Design the socket that holds a drone's nose or tail arm between two sheets of its hub. Measure x from the aircraft's centre and z from midway between the sheets, in mm.

- The arm's root has a 44 mm shank, 58 long. Its axis rises 8° from x = 327, z = 0. A 48 mm shoulder seats 112 along that axis, and an upright M5 thread in the shank's top lies at x = 409.2.
- The sheets' inner faces are at z = ±27.9. Both have M5 clearance holes at x = 388 and 408, y = ±29.
- The lower sheet has 5 mm dowel holes at x = 398, y = ±16, and ends at x = 416. From there the undersides of the covers on both sides slope up from z = -31 to -23 at x = 438, and the socket should stay up between them.
- The upper sheet is open 46.5 wide from x = 377.5 outward. A cover's edge comes down there to z = 44.

The rotor lifts 260 N, 512 mm from the shoulder: 133 N m. It works in rain. We need 600 a year.

An 8° socket with threads on two faces and a 133 N m moment calls for a solid block. It is milled from 6061-T6 bar, with the socket bored on an angle fixture, and anodised.

The body is 68 mm wide, which leaves 12 mm on each side of the bore for the M5 threads. At the shoulder the top of the bore reaches z = 38, above the upper sheet's face at 27.9. A 46 mm wide crown therefore rises through that sheet's opening to z = 44 and leaves 6 mm over the bore. The crown's rear corners have a 10 mm radius, so that the sheet's opening can have one too.

A 49 mm spot face seats the root's shoulder square to the arm. The root is bonded in the bore, and a countersunk M5 from the top keeps it from turning. Ahead of the lower sheet the underside is cut back by 13 mm.

The part in build123d (millimetres):

```python
"""End block. The socket of the nose or tail arm."""

import math
from build123d import *

def sin(degrees):
    return math.sin(math.radians(degrees))


def tan(degrees):
    return math.tan(math.radians(degrees))


END_X, END_FOLD, DIHEDRAL = 327, 178, 8  # where the arm's axis crosses z = 0, from there along it to the fold (the arm's hinge, ahead of the block), its rise
TAP_DRILL = {3: 2.5, 4: 3.3, 5: 4.2, 6: 5.0, 8: 6.8}
CLEAR = {3: 3.4, 4: 4.5, 5: 5.5, 6: 6.6, 8: 9.0}
TAP_RUNOUT = 3  # drilled beyond a blind thread
LEAD_IN = 0.5
SUNK_HEAD_D = 11.2  # ISO 10642 M5
SHANK_D = 44
SHANK_SHOULDER = -66
SHANK_BOLT = -95
BLOCK_H = 55.8
BLOCK_TOP = BLOCK_H / 2
BOSS_L = 62
BLOCK_THREAD = 10  # depth of the M5 threads
END_BLOCK_X, END_BLOCK_W, CROWN_W, CROWN_Z = (378, 442), 68, 46, 44
CROWN_R = 10  # the crown's rear corners, and the opening round them in the upper sheet, which carries the arm's lift
END_SCREWS = [(x, y) for x in (388, 408) for y in (-29, 29)]
END_DOWELS = [(398, -16), (398, 16)]
END_REBATE = 13  # ahead of the lower sheet the block stays up between the covers
END_SINK = 2.3
SPOT_FACE_D = 49
DOWEL_D = 5
DOWEL_HOLE = 6.5
TUB_TONGUE_X = 416
UP = (Align.CENTER, Align.CENTER, Align.MIN)
FLIP = Rot(180, 0, 0)


def outline(corners):
    """A flat face through corners (x, y) or (x, y, radius)."""
    spots, ends = [Vector(*c[:2]) for c in corners], []
    for k, corner in enumerate(corners):
        here, radius = spots[k], corner[2] if len(corner) > 2 else 0
        back, on = (spots[k - 1] - here).normalized(), (spots[(k + 1) % len(spots)] - here).normalized()
        half = back.get_angle(on) / 2
        ends.append((here + back * radius / tan(half), here + (back + on).normalized() * radius * (1 / sin(half) - 1), here + on * radius / tan(half)) if radius else (here,))
    edges = []
    for end, following in zip(ends, ends[1:] + ends[:1]):
        if len(end) == 3:
            edges.append(Edge.make_three_point_arc(*end))
        if (following[0] - end[-1]).length > 1e-6:
            edges.append(Edge.make_line(end[-1], following[0]))
    face = Face(Wire(edges))
    return face if face.normal_at().Z > 0 else -face


def both_sides(half):
    """An outline from its half on the +y side."""
    return half + [(c[0], -c[1], *c[2:]) for c in reversed(half)]


def rectangle(x0, x1, y0, y1, radius=0):
    return [(x0, y0, radius), (x1, y0, radius), (x1, y1, radius), (x0, y1, radius)]


def blind_thread(size, depth):
    """The room of a blind tapped hole, down from z = 0."""
    core, floor = TAP_DRILL[size] / 2, -depth - TAP_RUNOUT
    return Solid.revolve(Plane.XZ * outline([(0, 0), (size / 2, 0), (size / 2, -depth), (core, -depth), (core, floor), (0, floor - core / tan(70))]), 360, Axis.Z)


def countersink(head_z):
    """The seat of an M5 countersunk head whose top lies at head_z."""
    return Solid.make_cone(0, SUNK_HEAD_D, SUNK_HEAD_D, Plane.XY.offset(head_z - SUNK_HEAD_D / 2))


def point(frame, *at):
    return tuple((frame * Pos(*at)).position)


END_FOLD_FRAME = Pos(END_X, 0, 0) * Rot(0, -DIHEDRAL, 0) * Pos(END_FOLD, 0, 0)
END_BOLT_X = point(END_FOLD_FRAME, SHANK_BOLT, 0, 0)[0]


def socket_room(length):
    """The seat of the root's shank, with its lead-in; x runs along the arm's axis from the fold."""
    r = SHANK_D / 2
    return Solid.revolve(outline([(SHANK_SHOULDER, 0), (SHANK_SHOULDER, r + LEAD_IN), (SHANK_SHOULDER - LEAD_IN, r), (SHANK_SHOULDER - length, r), (SHANK_SHOULDER - length, 0)]), 360, Axis.X)


def end_block_plan():
    return outline(rectangle(*END_BLOCK_X, -END_BLOCK_W / 2, END_BLOCK_W / 2, 3))


def crown_plan():
    return outline(both_sides([(END_BLOCK_X[0], CROWN_W / 2, CROWN_R), (END_BLOCK_X[1], CROWN_W / 2)]))


with BuildPart() as block:
    extrude(end_block_plan(), BLOCK_TOP, both=True)
    extrude(Pos(0, 0, BLOCK_TOP) * crown_plan(), CROWN_Z - BLOCK_TOP)
    extrude(Pos(0, 0, -BLOCK_TOP) * outline(rectangle(TUB_TONGUE_X, END_BLOCK_X[1], -END_BLOCK_W, END_BLOCK_W)), END_REBATE, mode=Mode.SUBTRACT)
    add(END_FOLD_FRAME * socket_room(BOSS_L + 6), mode=Mode.SUBTRACT)
    with Locations(END_FOLD_FRAME * Pos(SHANK_SHOULDER, 0, 0) * Rot(0, 90, 0)):
        Cylinder(SPOT_FACE_D / 2, 12, align=UP, mode=Mode.SUBTRACT)
    with Locations(*(side * Pos(x, y, BLOCK_TOP) for x, y in END_SCREWS for side in (Pos(), FLIP))):
        add(blind_thread(5, BLOCK_THREAD), mode=Mode.SUBTRACT)
    with Locations(*(Pos(x, y, -BLOCK_TOP) for x, y in END_DOWELS)):
        Cylinder(DOWEL_D / 2, DOWEL_HOLE, align=UP, mode=Mode.SUBTRACT)
    with Locations((END_BOLT_X, 0, 0)):
        Cylinder(CLEAR[5] / 2, CROWN_Z, align=UP, mode=Mode.SUBTRACT)
        add(countersink(CROWN_Z - END_SINK), mode=Mode.SUBTRACT)

result = block.part
```
